This panel closes the front of a drone's battery rack, ahead of the packs' connectors. Origin: middle of the floor's top face, at the front edge of the side plates.

What it meets:
- Three upright plates, 6.35 mm thick, at x = 0 and ±136 mm. Their front edges are vertical up to 48 mm, then lean back by 15 degrees to a height of 82.6 mm. Each has an M3 thread 9 mm up the leaning part.
- The floor, 4.76 mm thick and 282 mm wide. Four tongues, 7 mm wide, at x = ±16 and ±122 mm, curl up in front with an inside radius of 6 mm. They end 13.5 mm up, with 1.4 mm between them and the plates' edges.
- The fuselage's flat belly, 90 mm above the floor. Rubber grommets for the leads hang 2 mm below it, right over the trim.

What it must do:
- Let cooling air in to the packs, and keep hands and twigs out.
- Let power leads pass over its top edge, under a bought rubber trim for 1.2 mm sheet.
- Come off with few screws. 300 a year.

A flat panel with one knee is a natural job for laser and brake, and needs no tool of its own at 300 a year. 5052 bends without cracking and stands rain. The sheet is 1.21 mm thick, which suits the rubber trim and leaves 0.2 mm in the gap behind the tongues.

Those tongues hold the foot, so three screws in the leaning part are enough. Four notches, 8 mm wide, reach 10.5 mm above the floor and let the panel pass the tongues' curved roots. Above the notches the sheet overlaps each tongue by 3 mm. That holds the foot, and still lets the panel come off under the fuselage: it has to rise 3 mm to leave the tongues, and the trim's top, at 84.2 mm, meets the belly's grommets after 3.8 mm. Notches of 6.5 mm would be enough for the curved roots, but the panel would then have to rise 7 mm, 3.2 mm more than there is.

The knee has an inside radius of 2 mm and follows the plates' edges. The panel is 280 mm wide and covers the outer plates fully.

Air enters through slots, most of them 3 mm wide: narrow enough to stop fingers, yet together about 20 cm² in open area. Most lie across the leaning part, with three upright ones at the middle of the foot, of which the widest is closed by the plate behind it. The top edge is left straight for the trim.

CAD program (build123d, mm):

```python
"""Rack front. Here y = 0 is the middle of the rack, 95 mm behind the front edge of the side plates; y runs to the rear, z up from the floor's top face."""

import math
from build123d import *

HUB_Z = 570
BELLY_Z = -20
FOOT_Z = BELLY_Z - 1
RACK_Z = 460
FLOOR_T = 4.76
FRAME_X, FRAME_T, FRAME_L = 136, 6.35, 190  # a pack has 0.8 a side
BEAM_T = 6.35
FRAME_H = HUB_Z + FOOT_Z - BEAM_T - RACK_Z
FRONT_T, FRONT_KNEE, FRONT_LEAN, FRONT_SCREW = 1.21, 48, 15, 9
CLEATS_X = (-122, -16, 16, 122)
CLEAT_W = 7
CLEAT_H = 13.5
BASE = (Align.CENTER, Align.CENTER, Align.MIN)
CLEAR = {3: 3.4, 4: 4.5, 5: 5.5}


def cos(angle):
    return math.cos(math.radians(angle))


def tan(angle):
    return math.tan(math.radians(angle))


FRAME_FRONT = -FRAME_L / 2
FRAMES_X = (-FRAME_X, 0, FRAME_X)
CLEAT_NOTCH = (CLEAT_W + 1, FLOOR_T + CLEAT_H - 3)  # the cleats hold 3 of the foot; under the fuselage the panel can rise 3.8
FRONT_W, FRONT_BEND_R = 2 * FRAME_X + FRAME_T + 2, 2
FRONT_UPPER = (FRAME_H - FRONT_KNEE) / cos(FRONT_LEAN)
KNEE = Pos(0, FRAME_FRONT, FRONT_KNEE) * Rot(-FRONT_LEAN, 0, 0)
LOUVRES = [(8, 114), (15.5, 109), (23, 101)]  # up the leaning part, reach from the middle


def front_slots():
    """Air slots and screw holes of the leaning part: x across, y up from the knee."""
    with BuildSketch() as slots:
        for side in (1, -1):
            for up, reach in LOUVRES:
                with Locations((side * (reach + 12) / 2, up)):
                    SlotOverall(reach - 12, 3)
            with Locations((side * 119, 19)):
                SlotOverall(20, 3, rotation=-side * 50)
        with Locations(*[(x, FRONT_SCREW) for x in FRAMES_X]):
            Circle(CLEAR[3] / 2)
    return slots.sketch


def foot_slots():
    """Three upright slots between the inner cleats: x across, y up from the floor."""
    with BuildSketch() as slots:
        for x, width in ((-8, 3), (0, 6), (8, 3)):
            with Locations((x, 13)):
                RectangleRounded(width, 22, 1.2)
    return slots.sketch


with BuildPart() as panel:
    with BuildSketch(Plane.YZ) as section:
        knee = FRONT_T * tan(FRONT_LEAN / 2)
        top = [(KNEE * Pos(0, -t, FRONT_UPPER)).position for t in (0, FRONT_T)]
        Polygon((FRAME_FRONT - FRONT_T, -FLOOR_T), (FRAME_FRONT, -FLOOR_T), (FRAME_FRONT, FRONT_KNEE), *[(p.Y, p.Z) for p in top], (FRAME_FRONT - FRONT_T, FRONT_KNEE + knee), align=None)
        fillet(section.vertices().sort_by_distance((FRAME_FRONT, FRONT_KNEE))[0], FRONT_BEND_R)
        fillet(section.vertices().sort_by_distance((FRAME_FRONT - FRONT_T, FRONT_KNEE + knee))[0], FRONT_BEND_R + FRONT_T)
    extrude(amount=FRONT_W / 2, both=True)
    extrude(front_slots().moved(KNEE * Rot(90, 0, 0)), amount=FRONT_T, mode=Mode.SUBTRACT)
    extrude(foot_slots().moved(Pos(0, FRAME_FRONT) * Rot(90, 0, 0)), amount=FRONT_T, mode=Mode.SUBTRACT)
    with Locations(*[(x, FRAME_FRONT, -FLOOR_T) for x in CLEATS_X]):
        Box(CLEAT_NOTCH[0], 10, CLEAT_NOTCH[1], align=BASE, mode=Mode.SUBTRACT)

result = panel.part
```
